Round the tail of a 12.3 kg robotic mower, a skirt hides the steered wheel and keeps feet from the blades. From a datum on the ground under the front axle's middle (x forward, z up), it continues the shell above, whose edge falls from z 178 at x -364 to z 165 at x -128 and passes through (-364, 0), (-348, ±105), (-312, ±140), (-250, ±163), (-185, ±180) and (-125, ±191); it hangs on four posts of the body for 3.5 mm screws, ending at (-341, ±55, 150) and (-238, ±139, 138), beside a flange whose rear edge is at x -348, z 164 to 167. It must clear the 248 mm front wheels at z 124 and stay 50 mm off the ground, in sun and rain, and people will lift the whole mower by its rear edge; 100,000 a year.

Sun and knocks suggest ASA, moulded 3 mm thick. The form draws in at a waist, so three slides shape the outside while the two mould halves meet inside along that waist. The lower edge runs at z 58. In front, the skirt ends in an arch of 133.5 mm radius, 9.5 mm clear of the tyre.

Four lugs, 3 mm thick and 16 mm wide, reach in under the posts. Lifting by the tail loads the rear pair hardest: held by that edge alone, the mower hangs nose down, and its 121 N pulls rearward up to 90 mm below them, so each would bend with 5.4 N m. Across the screw hole that is 5,400/18 = 300 MPa, far more than ASA's roughly 45.

So each rear lug carries two upright ribs that end 0.3 mm behind the body's flange. When the edge is lifted, the skirt tips until they bear on the flange, and the flange takes the moment: 18 mm above the lugs that is about 600 N, or 150 N on each rib, some 27 MPa where 1.9 mm of rib meets 3 mm of flange. Each rear lug is then pulled with about 360 N, 10 MPa across its hole. The small gap lets the skirt go on from below without force.

The part in CadQuery (millimetres):

```python
"""Skirt."""

import math
import cadquery as cq

WHEEL_R = 124
WALL = 3
CLEAR = 3.9
GAP = 0.4
SEAM = [  # x, y
    (-364, 0), (-362, 55), (-348, 105), (-312, 140), (-250, 163), (-185, 180), (-125, 191), (-62, 192.5),
    (-5, 192.5), (55, 192), (106, 190), (144, 177), (165, 128), (176, 62), (180.5, 0)]
SEAM_TAIL, SEAM_ARCH = (-364, 178), (-128, 165)   # x, z of the skirt's seam
ARCH_R, ARCH_BEVEL, ARCH_DEPTH = 133.5, 8, 1.6
SKIRT_Z = 58
SKIRT_LUGS = [(x, s * y, z) for x, y, z in ((-341, 55, 150), (-238, 139, 138)) for s in (1, -1)]   # x, y, top
LUG_W, TAIL_PLAY = 16, 0.3                        # width of those lugs; play between the tail's stops and the tub's flange
LOUVRE = [(-218, 52), (-205, 52), (-217, 81), (-230, 81)]
LOUVRE_R = 3                                      # its upper corners
LOUVRE_STEP = 20
TUB_BACK = -331
RIM_Z = 170
FLANGE_BACK = TUB_BACK - 17


def polar(r, degrees, x=0, y=0):
    return x + r * math.cos(math.radians(degrees)), y + r * math.sin(math.radians(degrees))


def seam_side(x):
    """The straight line of the seam between shell and skirt."""
    (x0, z0), (x1, z1) = SEAM_TAIL, SEAM_ARCH
    return z0 + (z1 - z0) * (x - x0) / (x1 - x0)


def seam_z(x):
    return seam_side(min(x, SEAM_ARCH[0]))


SEAM_POINTS = [cq.Vector(x, y, 0) for x, y in [*SEAM, *((x, -y) for x, y in SEAM[-2:0:-1])]]
SEAM_LINE = cq.Edge.makeSpline(SEAM_POINTS, periodic=True, parameters=list(range(len(SEAM_POINTS) + 1)))
SEAM_LENGTH = SEAM_LINE.Length()


def on_wall(run, z, inset):
    """The point so far round the seam's outline from the tail (to the right if negative), so much inside it."""
    u = run / SEAM_LENGTH % 1
    t = SEAM_LINE.tangentAt(u)
    return SEAM_LINE.positionAt(u) + cq.Vector(t.y, -t.x, 0) * inset + cq.Vector(0, 0, z)


def run_at(x):
    low, high = 0, SEAM_LENGTH / 2
    for _ in range(20):
        middle = (low + high) / 2
        low, high = (middle, high) if on_wall(middle, 0, 0).x < x else (low, middle)
    return low


def skirt_rows():
    """The skirt's edges from the top down, each as knots of (run from the tail, z, inset)."""
    runs = [0, 38, 58, *map(run_at, (-254, -238, -232, -214, -201, -170, -100))]

    def row(zs, insets, shifts=(0,) * 10):
        return [(r + s, z, i) for r, s, z, i in zip(runs, shifts, zs, insets)]

    return [row([184] * 10, [-0.2] * 10),
            row([seam_z(on_wall(r, 0, 0).x) - 4 for r in runs], [0.3] * 10),
            row([156, 156, 155.5, 144, 142.5, 142, 137, 123, 50, 50], [7, 7, 7, 3.6, 3.3, 3.2, 3, 3, 3.6, 3.6]),
            row([149, 149, 148.5, 138, 136.5, 136, 131.5, 119, 48, 48], [10.7, 10.7, 10.7, 7.8, 7.6, 7.5, 7.4, 7.2, 6, 6], (0, 0, 0, 0, 0, -1, -3, -4, -4, 0)),
            row([106, 106, 81, 81, 46, 46, 46, 46, 46, 46], [8, 8, 6.3, 6.3, 5.7, 5.7, 5.7, 5.7, 5.7, 5.7], (0, 0, 0, 3, 3, 0, -3, -4, -5, 0)),
            row([102, 102, 77, 77, 44, 44, 44, 44, 44, 44], [4, 4, 2.4, 3.2, 2.6, 2.6, 2.6, 2.6, 2.6, 2.6], (0, -3, -3, 0, -1, 0, -3, -4, -5, 0)),
            row([40] * 10, [0.2, 0.2, 0.4, 2, 2.2, 2.2, 2.2, 2.2, 2.2, 2.2], (0, -3, -3, 0, -1, 0, -3, -4, -5, 0))]


def skirt_body(depth=0):
    """The full body within the skirt's outer face, so much inside it."""
    def edges(knots):
        knots = [*((-r, z, i) for r, z, i in knots[:0:-1]), *knots[1:]]
        found = []
        for a, b in zip(knots, knots[1:]):
            n = 10 if abs(b[0] - a[0]) > 120 else 4
            spots = [[u + (v - u) * k / n for u, v in zip(a, b)] for k in range(n + 1)]
            found.append(cq.Edge.makeSpline([on_wall(r, z, i + depth) for r, z, i in spots], parameters=[k / n for k in range(n + 1)]))
        return [*found, cq.Edge.makeLine(found[-1].endPoint(), found[0].startPoint())]

    rows = skirt_rows()
    for k, z in ((0, 184 + depth), (-1, 40 - depth)):
        rows[k] = [(r, z, i) for r, _, i in rows[k]]
    front = run_at(-100) + depth
    outlines = [edges([*row[:-1], (front, *row[-1][1:])]) for row in rows]
    sides = [cq.Face.makeRuledSurface(a, b) for high, low in zip(outlines, outlines[1:]) for a, b in zip(high, low)]
    ends = [cq.Face.makeFromWires(cq.Wire.assembleEdges(outlines[k])) for k in (0, -1)]
    return cq.Solid.makeSolid(cq.Shell.makeShell([*sides, *ends]))


OUTSIDE, MIDWALL, INSIDE = (skirt_body(depth) for depth in (0, WALL / 2, WALL))


def side_y(body, x, z):
    line = cq.Edge.makeLine(cq.Vector(x, 0, z), cq.Vector(x, 300, z))
    return max(v.Y for v in line.intersect(body).Vertices())


def arch_bevel(body, first, last, steps=8):
    """The cutter for the bevel round the left wheel arch, between two angles from the forward line."""
    def cut(angle):
        (x0, z0), (x1, z1) = (polar(ARCH_R + r, angle, 0, WHEEL_R) for r in (0, ARCH_BEVEL))
        a = cq.Vector(x0, side_y(body, x0, z0) - ARCH_DEPTH, z0)
        b = cq.Vector(x1, side_y(body, x1, z1), z1)
        low, high, out = a - (b - a) * 0.2, b + (b - a) * 0.2, cq.Vector(0, 9, 0)
        return cq.Wire.makePolygon([low, high, high + out, low + out], close=True)
    return cq.Workplane(obj=cq.Solid.makeLoft([cut(first + (last - first) * k / steps) for k in range(steps + 1)]))


SKIRT_SIDE = [(-420, SKIRT_Z), (-110, SKIRT_Z), (-110, seam_side(-110) - GAP), (-420, seam_side(-420) - GAP)]


def louvre(k):
    """A louvre on the right side, its flanks at 45 degrees."""
    x = LOUVRE[0][0] + k * LOUVRE_STEP
    spot, ahead = (on_wall(-run_at(x + dx), 0, 6) for dx in (0, 5))
    way = (ahead - spot).normalized()
    wall = cq.Plane(spot, way, cq.Vector(way.y, -way.x, 0))
    points = [cq.Vector((u - LOUVRE[0][0]) / way.x, v, 0) for u, v in LOUVRE]
    root = cq.Wire.makePolygon(points, close=True).offset2D(0.4, "intersection")[0]
    profile = cq.Sketch().face(root).vertices(">Y").fillet(LOUVRE_R + 0.4)
    return cq.Workplane(wall).workplane(offset=-0.8).placeSketch(profile).extrude(0.8 + 1.5, taper=45)


def skirt_lug(x, y, z):
    out = (-1, 0) if abs(y) < 100 else (0, math.copysign(1, y))
    length, width = (36 if way else LUG_W for way in out)
    return (
        cq.Workplane("XY", origin=(x + 12 * out[0], y + 12 * out[1], z - WALL))
        .rect(length, width)
        .extrude(WALL)
        .edges("|Z")
        .fillet(5)
        .intersect(cq.Workplane(obj=MIDWALL))
    )


def tail_stop(y, z):
    """A rib on a tail lug. It bears on the tub's flange when the mower is carried by the skirt's lower edge."""
    face = FLANGE_BACK - TAIL_PLAY
    side = [(face - 15, z - 1), (face + 0.3, z - 1), (face, RIM_Z - WALL), (face - 2, RIM_Z), (face - 15, RIM_Z)]
    rib = cq.Workplane("XY", origin=(face - 7, y, z - 1)).rect(18, 2.2).extrude(RIM_Z - z + 1, taper=0.6)
    return (
        cq.Workplane("XZ", origin=(0, y, 0))
        .polyline(side)
        .close()
        .extrude(2, both=True)
        .intersect(rib)
        .intersect(cq.Workplane(obj=MIDWALL))
    )


def skirt_side():
    """The skirt in side view, carried right across."""
    arch = cq.Workplane("XZ").center(0, WHEEL_R).circle(ARCH_R).extrude(260, both=True)
    return (
        cq.Workplane("XZ")
        .polyline(SKIRT_SIDE)
        .close()
        .extrude(250, both=True)
        .cut(arch)
        .edges("|Y")
        .edges("<Z")
        .edges(">X")
        .fillet(11)
    )


skirt = cq.Workplane(obj=OUTSIDE).cut(cq.Workplane(obj=INSIDE))
for k in (0, 1):
    right = louvre(k)
    skirt = skirt.union(right).union(right.mirror("XZ", (0, 0, 0)))
skirt = skirt.intersect(skirt_side())

bevel = arch_bevel(OUTSIDE, 159, 212)
skirt = skirt.cut(bevel).cut(bevel.mirror("XZ", (0, 0, 0)))

for lug in SKIRT_LUGS:
    skirt = skirt.union(skirt_lug(*lug))
for _, y, z in SKIRT_LUGS[:2]:
    for s in (1, -1):
        skirt = skirt.union(tail_stop(y + s * (LUG_W / 2 - 2), z))
for x, y, z in SKIRT_LUGS:
    skirt = skirt.cut(cq.Workplane("XY", origin=(x, y, z - WALL)).circle(CLEAR / 2).extrude(WALL))

result = skirt
```
